Design the travelling nut that pulls a prosthetic finger closed. All distances are behind the knuckle axis, along the screw. The M4 × 0.7 steel screw ends at 28 mm. A fixed bronze guide, 7.00 mm in bore, runs from 20 to 34 mm. The nut carries a plastic cross pin, 2.44 mm across for a press fit in a 2.4 mm hole and 6.6 mm long, which moves from 4.4 mm (finger straight) to 25.2 mm (closed). On that pin turns a link 4 mm thick with an end radius of 2.3 mm, which swings up to about 15 degrees from the screw's line. A fixed lug, with its rear face at 9 mm and its top 2.65 mm below the screw's axis, must stop the nut when the finger is straight. The drive gives 143 N, and the pin breaks at about 500 N. The thread runs greased, several hundred strokes a day. We need 3,200 a year.

The link's angle puts about 143 × tan 15° = 38 N of side load on the nut, so the body is a long plunger, 6.92 mm across, sliding in the guide. It reaches 30 mm behind the pin: with the finger straight its tail is at 34.4 mm and still fills the guide.

Only the last 12 mm are threaded. Ahead of that a 4.1 mm bore clears the screw, whose tip comes to 2.8 mm from the pin when closed. With the finger straight about 6 mm of thread is engaged.

A 4.3 mm slot takes the link and leaves cheeks 1.3 mm thick. At 500 N the pin, which reaches 1.15 mm into each, loads them to about 90 MPa, which 7075 stands. A flat 2.5 mm below the axis passes over the lug, and the step at its end meets it.

It is turned, milled and hard anodised, in the thread too, against wear. Thread life is still to be tested.

CAD program (FreeCAD, mm):

```python
"""Finger nut. Its origin is the cross pin; z runs forward, toward the knuckle, and the lug lies on the -y side."""

import math
import FreeCAD as App
import Part
from FreeCAD import Vector

RUN = 0.04  # play of the running fit on each side, off the nut
DRIVE_PIN = (12, 8.8)
LINK_LENGTH = 16.5
SHEAR_PIN = 2.4
NUT_STOP = -9
SCREW_Z = 10.5
SCREW_D = 4
NUT_D, NUT_NOSE, NUT_TAIL, NUT_THREAD, NUT_BORE, NUT_SLOT, NUT_SLOT_END = 7, 2.7, 30, 12, 4.1, 4.3, 3
NUT_FLAT = 2.5


def polar(r, angle):
    return r * math.cos(math.radians(angle)), r * math.sin(math.radians(angle))


def bearing_of(a, b):
    return math.degrees(math.atan2(b[1] - a[1], b[0] - a[0]))


def turned(point, angle):
    return polar(math.hypot(*point), bearing_of((0, 0), point) + angle)


def nut_x(flexed):
    x, z = turned(DRIVE_PIN, flexed)
    return x - math.sqrt(LINK_LENGTH**2 - (z - SCREW_Z) ** 2)


def sleeve(d, length, bore=0, edge=0.2):
    piece = Part.makeCylinder(d / 2, length)
    piece = piece.makeChamfer(edge, [e for e in piece.Edges if isinstance(e.Curve, Part.Circle)])
    if bore:
        piece = piece.cut(Part.makeCylinder(bore / 2, length))
    return piece


NUT_FLAT_END = nut_x(0) - NUT_STOP

nut = sleeve(NUT_D - 2 * RUN, NUT_TAIL + NUT_NOSE, SCREW_D, 0.3).translated(Vector(0, 0, -NUT_TAIL))
nut = nut.cut(Part.makeCylinder(NUT_BORE / 2, NUT_NOSE + NUT_TAIL - NUT_THREAD, Vector(0, 0, NUT_THREAD - NUT_TAIL)))
nut = nut.cut(Part.makeBox(NUT_SLOT, NUT_D, NUT_NOSE + NUT_SLOT_END, Vector(-NUT_SLOT / 2, -NUT_D / 2, -NUT_SLOT_END)))
# the end of this flat meets the fixed lug
nut = nut.cut(Part.makeBox(NUT_D, NUT_D, NUT_NOSE + NUT_FLAT_END, Vector(-NUT_D / 2, -NUT_FLAT - NUT_D, -NUT_FLAT_END)))
nut = nut.cut(Part.makeCylinder(SHEAR_PIN / 2, 2 * NUT_D, Vector(-NUT_D, 0, 0), Vector(1, 0, 0)))

result = nut.removeSplitter()
Part.show(result)
```
